The deck closes the body of a drone station and carries the landing pad above it. Datum: centre of its top face, z up.
- Long panels: inner faces y = ±283.5 over 2 mm foam; M4 at x = ±218, z = −9, and on the +y side also at x = −90, 0, 90.
- End walls, outer faces x = ±260.5: cover their tops. The long panels fold round them with an inner radius of 1.5 mm. Upright frame flanges fill the corners below, from |x| = 231.5 outward.
- M4 screws from above into frames and partitions: (242, −160), (242, −58), (242, 160), the same turned by 180°, (±200, −62), (±200, 92).
- Pad: M4 at (±254, ±277). Charger, 1.1 kg: M4 at (±91, ±30).
- Evaporator box below: screws at x = −119 and 149, y = −175 and −105.
- 80 mm fan below at (90, −140), M4 on 71.5 mm; return air at (−70, −140), 60 × 80 mm.
- Leads: 16 mm at x = 30, 55, 80, y = 135; probe, 10 mm, at (110, 150).

Landing load 60 N; condensation. 3,000 a year.

A 60 N landing is light, but this sheet ties the whole body together and sees condensation, so it is 2 mm galvanised steel, laser cut and folded.

Only the long edges are bent, 18 mm down. These flanges stiffen the span and stand 2 mm behind the panels for the foam. Standoffs in their 7.1 mm holes stop the panels. These seven holes start only 1.45 mm from the bend, where two sheet thicknesses, 4 mm, are usual, and folding would pull them out of round. So they are lasered at 5 mm and opened to 7.1 mm after folding, which cuts away 1.05 mm all round and the distortion with it. The model shows the finished 7.1 mm; the flat pattern for the laser gets 5 mm there. The flanges end at |x| = 230.5, 1 mm before the frames' own flanges.

Beyond that point the sheet stays flat and widens to y = ±283, because the pad's corner screws at y = ±277 need metal round them. Their outer corners are chamfered by 1.5 mm to clear the panels' bends.

Screws that go down into other parts get 4.5 mm holes. Pad, charger and fan get clinch nuts, since 2 mm holds too little thread. The pad's nuts sit 6 and 6.5 mm from the sheet's edges, less than the 6.9 mm usual for M4: the pressing fixture must back those edges, or they bulge and the nuts hold less. A 76 mm hole serves the fan, and a window of 60 × 80 mm the return air.

The model, in CadQuery:

```python
"""Deck. About its top face."""

import math
import cadquery as cq

BODY_X, BODY_Y = 262, 285  # half sizes over the panels
BODY_TOP = 329
PANEL_T = 1.5
FRAME_T = 2
WALL_T = 3
WALL_X = BODY_X - PANEL_T  # outer face of an end wall
CLINCH_HOLE, POST_D, POST_H = {3: 4.2, 4: 5.4, 6: 8.7}, 7.1, 4  # self-clinching nuts by thread; M4 standoffs, which are the gaskets' stops
PANEL_Y = BODY_Y - PANEL_T
FRAME_X = WALL_X - WALL_T
FRAME_Y = PANEL_Y - POST_H + FRAME_T
PANEL_SCREWS = [(245, 119), (245, 201), (245, 284), (218, 320)]
EAVE_SCREWS = [(x, PANEL_SCREWS[3][1]) for x in (-90, 0, 90)]
JAMB_W = 26
FRAME_GAP = 1
FRAME_SCREW_X, FRAME_SCREW_Y = 242, (-160, -58, 160)
BULKHEAD_Y, RACK_Y, BULKHEAD_SCREWS = -76, 78, (-200, 200)
LEAD_HOLE = 16  # lets a lead's plug through before its slit grommet goes in
PAD_SCREW = (254, 277)
SUPPLY_X, RETURN_X, DUCT_Y = 90, -70, -140
COLD_BOX_X = (-110, 140)
CHARGER_EARS = (91, 30)
CHARGER_LEADS = [(30, 135), (55, 135)]
HEATER_LEAD = (80, 135)
AIR_PROBE = (110, 150)
BOTH = (-1, 1)


def flange(y, half_length, t, height):
    """A right-angle bend of inner radius t with its leg, down from the outer corner at y; the flat ends 2 t short of it."""
    k = math.sqrt(0.5)
    return (
        cq.Workplane("YZ")
        .moveTo(y - 2 * t, 0)
        .threePointArc((y + 2 * t * (k - 1), -2 * t * (1 - k)), (y, -2 * t))
        .lineTo(y, -height)
        .lineTo(y - t, -height)
        .lineTo(y - t, -2 * t)
        .threePointArc((y + t * (k - 2), -t * (2 - k)), (y - 2 * t, -t))
        .close()
        .extrude(half_length, both=True)
    )


def four(x, y):
    return [(a * x, b * y) for a in BOTH for b in BOTH]


def frame_screws():
    return [(s * FRAME_SCREW_X, s * y) for s in BOTH for y in FRAME_SCREW_Y]


def partition_screws():
    return [(x, y) for y in (BULKHEAD_Y + 14, RACK_Y + 14) for x in BULKHEAD_SCREWS]


def cold_box_screws():
    return [(x, DUCT_Y + s * 35) for x in (COLD_BOX_X[0] - 9, COLD_BOX_X[1] + 9) for s in BOTH]


def cabin_fan_screws():
    return [(SUPPLY_X + x, DUCT_Y + y) for x, y in four(35.75, 35.75)]  # 80 mm fan


def panel_screws():
    return [(s * x, z) for x, z in PANEL_SCREWS for s in BOTH]


t, eave = FRAME_T, FRAME_X - JAMB_W - FRAME_GAP

deck = (
    cq.Workplane("XY")
    .rect(2 * WALL_X, 2 * (FRAME_Y - 2 * t))
    .extrude(-t)
    .pushPoints([(s * (WALL_X + eave + t) / 2, 0) for s in BOTH])
    .rect(WALL_X - eave - t, 2 * (PANEL_Y - 0.5))
    .extrude(-t)
    .edges("|Z and (<X or >X)")
    .chamfer(1.5)
)

bend = flange(FRAME_Y, eave, t, 18)
deck = deck.union(bend).union(bend.mirror("XZ"))

for s in BOTH:
    posts = (
        cq.Workplane("XZ", origin=(0, s * FRAME_Y, 0))
        .pushPoints([(x, z - BODY_TOP) for x, z in panel_screws()[6:] + EAVE_SCREWS * (s > 0)])
        .circle(POST_D / 2)
        .extrude(s * t)
    )
    deck = deck.cut(posts)  # lasered at 5, opened after folding

for d, points in [
    (4.5, frame_screws() + partition_screws() + cold_box_screws()),
    (CLINCH_HOLE[4], four(*PAD_SCREW) + four(*CHARGER_EARS) + cabin_fan_screws()),
    (76, [(SUPPLY_X, DUCT_Y)]),
    (LEAD_HOLE, [*CHARGER_LEADS, HEATER_LEAD]),
    (10, [AIR_PROBE]),
]:
    deck = deck.cut(cq.Workplane("XY").pushPoints(points).circle(d / 2).extrude(-t))

return_duct = (
    cq.Workplane("XY", origin=(RETURN_X, DUCT_Y, 0))
    .rect(60, 80)
    .extrude(-t)
    .edges("|Z")
    .fillet(8)
)
deck = deck.cut(return_duct)

result = deck
```
